- Job: holds two bronze bushes in line, in which a 50 mm rod guides the lifting carrier of a pallet vehicle. Heights are from the floor.
- Chassis: passes through 80.4 mm holes in two steel plates, one from 380 to 395 mm, the other from 265 to 275 mm, and is fixed in both.
- Bushes: 60 mm press seats, 50 mm deep; each bush has an 11 mm lip outside the sleeve.
- Carrier: its underside comes down to 580 mm and lands on the upper bush's lip.
- Rod: travels 50 mm; at the top of the stroke its lower end is at 150 mm and must still pass right through the lower bush.
- Load: a tilting moment of 490 N m.
- Surroundings: oily, some coolant.
- Number: 80 a year, two in each vehicle, upright in the same two plates, their axes 338 mm apart.

The tilting moment becomes a pair of side forces on the bushes, so I set them far apart. The carrier fixes the top end at 580 - 11 = 569 mm. The lower end goes to 200 mm, which leaves the raised rod 39 mm beyond the bush's lip. The middles of the bearing lengths are then 322 mm apart, and each bush takes 490 / 0.322 = 1.5 kN.

The sleeve is turned from S235, which welds well to the plates. Outside it is 80 mm, to suit their holes.

Only the ends are precise: 60 mm seats, 52 mm deep, 2 mm more than the bush needs. Between them the bore is 55 mm and stays 2.5 mm clear of the rod. The mouths open to 62 mm to lead the bushes in. Welding pulls the sleeve, so the seats get their final size afterwards, both sleeves in one setting, in line and parallel.

The part in CadQuery (millimetres):

```python
"""Guide sleeve. z counts from its lower end, which stands 200 mm above the floor."""

import cadquery as cq

SLEEVE_D = 80
SLEEVE_BORE = 55
SLEEVE_Z = (200, 569)
BUSH_D = 60
BUSH_L = 50


def half_section(*points):
    """Half the section of a round piece, as (diameter, z)."""
    return cq.Workplane("XZ").polyline([(d / 2, z) for d, z in points]).close()


def guide_sleeve(bore):
    length, seat = SLEEVE_Z[1] - SLEEVE_Z[0], BUSH_L + 2
    return half_section(
        (BUSH_D + 2, 0),
        (SLEEVE_D, 0),
        (SLEEVE_D, length),
        (BUSH_D + 2, length),
        (bore, length - 1 - (BUSH_D - bore) / 2),
        (bore, length - seat),
        (SLEEVE_BORE, length - seat),
        (SLEEVE_BORE, seat),
        (bore, seat),
        (bore, 1 + (BUSH_D - bore) / 2),
    ).revolve(360, (0, 0, 0), (0, 1, 0))


def make_guide_sleeve():
    """The bush seats of both sleeves are bored in the welded chassis, in line and parallel."""
    return guide_sleeve(BUSH_D)


result = make_guide_sleeve()
```
